On our cargo drone the wing lies over the pod, and its rounded nose leaves a step behind the engine's removable roof. We need a piece that carries the roof line on to the wing, over the middle 310 mm.

Datum: the wing's leading edge on the centreline. The roof ends 3 mm ahead of it. The roof's outside is 69 mm up there and 66 mm up at 66 mm aft; 155 mm off centre it lies about 6 mm lower. The wing's upper surface is 23 mm up at 8 mm aft, 45 at 29 and 64 at 60. Side fairings take over at 155 mm each way. Under the joint with the roof stands a 4 mm frame, from 5 to 1 mm ahead of the datum; its edge lies 4.15 mm under the roof's outside.

The piece stays with the wing when the roof comes off. It sees rain, sun and air at 250 km/h, about 3 kPa. We build 60 aircraft a year.

The piece has to match a curved roof outside and a curved wing beneath, and 60 a year don't pay for a mould. I print it in PA12 and paint it with the skins.

It is a strip of the roof's own surface, 4 mm thick and 310 mm wide. It starts 0.24 mm behind the removable roof's edge, so the roof lifts away freely while it is cool. In the sun that gap is too small. The roof is ASA, 740 mm long, and slides under its screws as it warms; it outgrows the aluminium frames by about 0.07 mm per metre and kelvin. At 30 K its rear edge moves 0.37 x 30 x 0.07 = 0.8 mm aft and presses on the piece. The front edge must be cut back to 1.5 mm from the roof, which still leaves it over the frame. It runs aft until the wing rises through it, about 70 mm on at the middle and less at the sides. Only its last 10 mm or so lies on the wing, cut to the skin's shape with 0.19 mm left for adhesive; the rest stands free ahead of that bond, though its front 1.85 mm passes only 0.15 mm over the frame. A PA12 print holds about 0.3 mm either way on the piece's length, and 0.9 mm on its 310 mm width. So the front edge and both ends must be dressed at a trial fit, before bonding: the front to 1.5 mm from the roof and clear of the frame, the ends clear of the side fairings. The air load is small: 3 kPa on 0.31 x 0.07 m is about 65 N.

The weak spot is the aft edge. It runs out to nothing, and the last sliver under 0.4 mm will print badly. It must be dressed and filled after bonding.

CAD program (CadQuery, mm):

```python
"""Centre nose fairing. x runs to port, y aft from the wing's leading edge, z up from the ground: the brief's datum lies at z = 1755."""

import math
import cadquery as cq

BOND = 0.15  # bond line under a skin
POD = (
    (-1378, 0, 1035, 1035, 1035, 2.6, 2.6),
    (-1369, 150, 992, 1070, 1035, 2.9, 2.9),
    (-1345, 274, 945, 1112, 1036, 3.2, 3.2),
    (-1265, 438, 850, 1215, 1042, 3.6, 3.4),
    (-1165, 528, 768, 1329, 1055, 3.8, 3.6),
    (-1040, 586, 702, 1445, 1074, 3.9, 3.8),
    (-900, 622, 657, 1556, 1092, 4.0, 3.9),
    (-743, 641, 627, 1666, 1100, 4.0, 4.0),
    (-500, 650, 605, 1770, 1100, 4.0, 4.0),
    (-250, 650, 600, 1817, 1100, 4.0, 4.0),
    (0, 650, 600, 1824, 1100, 4.0, 4.0),
    (400, 650, 600, 1765, 1100, 4.3, 4.0),
    (780, 640, 600, 1680, 1100, 4.6, 4.0),
    (1200, 605, 622, 1660, 1100, 4.4, 3.8),
    (1600, 530, 720, 1656, 1155, 3.9, 3.3),
    (2000, 420, 875, 1654, 1250, 3.3, 2.8),
    (2400, 295, 1060, 1652, 1350, 2.8, 2.4),
    (2650, 212, 1190, 1644, 1412, 2.4, 2.2),
    (2860, 146, 1316, 1606, 1460, 2.1, 2.1),
    (2920, 127, 1353, 1591, 1472, 2.1, 2.1),
)
NOSE, TAIL = POD[0][0], POD[-1][0] + 1000  # an open end counts as lying further on
CROWN = 0.05  # sides, roof and belly lean this much off their middle: the draft of the shells
POD_WALL = 4
ROOF_SEAM = -3
REAR_SEAM = 1150
OVERRUN = 40  # the pod's solids run on so far past a shell's ends
LAP = 60
FAIRING_X, FAIRING_END, FAIRING_GAP = 155, 150, 0.19  # between pod and wing
WING_FOIL = (0.1, 0.28, 0.62, 0.3)  # upper side
ROOT_CHORD, TIP_CHORD, SPAN, WING_Z = 780, 440, 8000, 1755
WING_INCIDENCE = math.degrees(math.atan(0.0875))  # flat undersides lie level
FRAME = 4
WING_FRAME, BAY_FRAME = ROOF_SEAM + FRAME / 2, 560  # aft faces
COVER_Y, COVER_ROW = 952, 135
FRAME_STATIONS = (WING_FRAME, BAY_FRAME, COVER_Y - COVER_ROW, REAR_SEAM, REAR_SEAM + LAP / 2)  # where the shells lie on frames, pads and straps


def fair(knots, values, u):
    """The value at u on a smooth curve through the values that never overshoots them."""
    k = min(max(sum(knot <= u for knot in knots) - 1, 0), len(knots) - 2)
    rate = lambda i: (values[i + 1] - values[i]) / (knots[i + 1] - knots[i])

    def slope(i):
        if i in (0, len(knots) - 1):
            return rate(min(i, len(knots) - 2))
        before, after, p, q = knots[i] - knots[i - 1], knots[i + 1] - knots[i], rate(i - 1), rate(i)
        return 3 * (before + after) / ((2 * after + before) / p + (after + 2 * before) / q) if p * q > 0 else 0

    h = knots[k + 1] - knots[k]
    t = (u - knots[k]) / h
    return (1 + 2 * t) * (1 - t) ** 2 * values[k] + t * t * (3 - 2 * t) * values[k + 1] + h * t * (1 - t) * ((1 - t) * slope(k) - t * slope(k + 1))


def station(y):
    """A measure along the hull that slows down toward its closed ends, so that they come out round."""
    return math.acos(1 - 2 * (y - NOSE) / (TAIL - NOSE))


KNOTS = [station(row[0]) for row in POD]
COLUMNS = list(zip(*POD))[1:]


def hull_point(u, turn):
    """The point of the outside at station u, turn degrees round from the widest line."""
    half, belly, roof, waist, above, below = [fair(KNOTS, column, u) for column in COLUMNS]
    c, s, mean = math.cos(math.radians(turn)), math.sin(math.radians(turn)), (roof - belly) / 2
    high, n = (roof - waist, above) if s > 0 else (waist - belly, below)
    h = s * mean / high
    r = 1 / ((1 - CROWN) * (abs(c) ** n + abs(h) ** n) ** (1 / n) + CROWN * (math.hypot(c, h / 10) + math.hypot(h, c / 10)) / 1.1)
    return cq.Vector(half * r * c, NOSE + (TAIL - NOSE) * (1 - math.cos(u)) / 2, waist + mean * r * s)


def hull_spot(y, turn, depth=0):
    """The point at y that lies depth under the outside."""
    at = y
    for _ in range(3 if depth else 1):
        u = station(at)
        p = hull_point(u, turn)
        normal = (hull_point(u + 1e-4, turn) - p).cross(hull_point(u, turn + 0.01) - hull_point(u, turn - 0.01)).normalized()
        at = y + depth * normal.y
    p = p - normal * depth
    return cq.Vector(p.x, y, p.z)


def hull_ring(y, depth=0):
    points = [hull_spot(y, 7.5 * k - 90, depth) for k in range(48)]
    return cq.Wire.assembleEdges([cq.Edge.makeSpline(points, periodic=True, parameters=list(range(len(points) + 1)))])


def hull(y0, y1, depth=0, count=26):
    """The solid from y0 to y1, lofted through rings that lie depth under the outside."""
    nose, tail = NOSE + depth, TAIL - depth
    marks = [math.acos(1 - 2 * (y - nose) / (tail - nose)) for y in (y0, *FRAME_STATIONS, y1)]
    stations = []
    for a, b in zip(marks, marks[1:]):
        n = max(round(count * (b - a) / (marks[-1] - marks[0])), 1)
        stations += [a + (b - a) * k / n for k in range(n)]
    stations.append(marks[-1])
    places = [nose + (tail - nose) * (1 - math.cos(u)) / 2 for u in stations]
    return cq.Workplane(obj=cq.Solid.makeLoft([hull_ring(y, depth) for y in places]))


def foil_point(foil, t):
    """A point of the curved part in chords, and the way it runs: t is 0 at the nose, 1 where the straight run begins."""
    nose, shoulder, run, slope = foil
    poles = [cq.Vector(0, 0), cq.Vector(0, nose), cq.Vector(shoulder, slope * (1 - shoulder)), cq.Vector(run, slope * (1 - run))]
    return (poles[1] * (3 * t * (1 - t) ** 2) + poles[2] * (3 * t * t * (1 - t)) + poles[3] * t**3,
            (poles[1] * (1 - t) ** 2 + (poles[2] - poles[1]) * (2 * t * (1 - t)) + (poles[3] - poles[2]) * t * t).normalized())


def foil_side(foil, chord, depth):
    """The curved part of one side, from the nose to the straight run, depth under the outside."""
    spots = [foil_point(foil, k / 14) for k in range(15)]
    return [(p.x * chord + way.y * depth, p.y * chord - way.x * depth) for p, way in spots]


def wing_chord(x):
    """Chord at x."""
    return ROOT_CHORD - (ROOT_CHORD - TIP_CHORD) * abs(x) / (SPAN / 2)


# front of the wing above its chord plane, grown by the gap
wing = cq.Workplane("YZ")
for x in (-700, 0, 700):
    points = foil_side(WING_FOIL, wing_chord(x), -FAIRING_GAP)
    wing = (
        wing.copyWorkplane(cq.Workplane("YZ", origin=(x, 0, 0)))
        .spline(points, parameters=list(range(len(points))))
        .lineTo(points[-1][0], 0)
        .close()
    )
wing = (
    wing.loft(ruled=True)
    .rotate((0, 0, 0), (1, 0, 0), -WING_INCIDENCE)
    .translate((0, 0, WING_Z))
)

y0, y1 = ROOF_SEAM - OVERRUN, REAR_SEAM + OVERRUN
front = ROOF_SEAM + BOND

result = (
    cq.Workplane("XY", origin=(0, front, WING_Z))
    .box(2 * FAIRING_X, FAIRING_END - front, 2000 - WING_Z, centered=(True, False, False))
    .intersect(hull(y0, y1))
    .cut(hull(y0, y1, POD_WALL))
    .cut(wing)
)
```
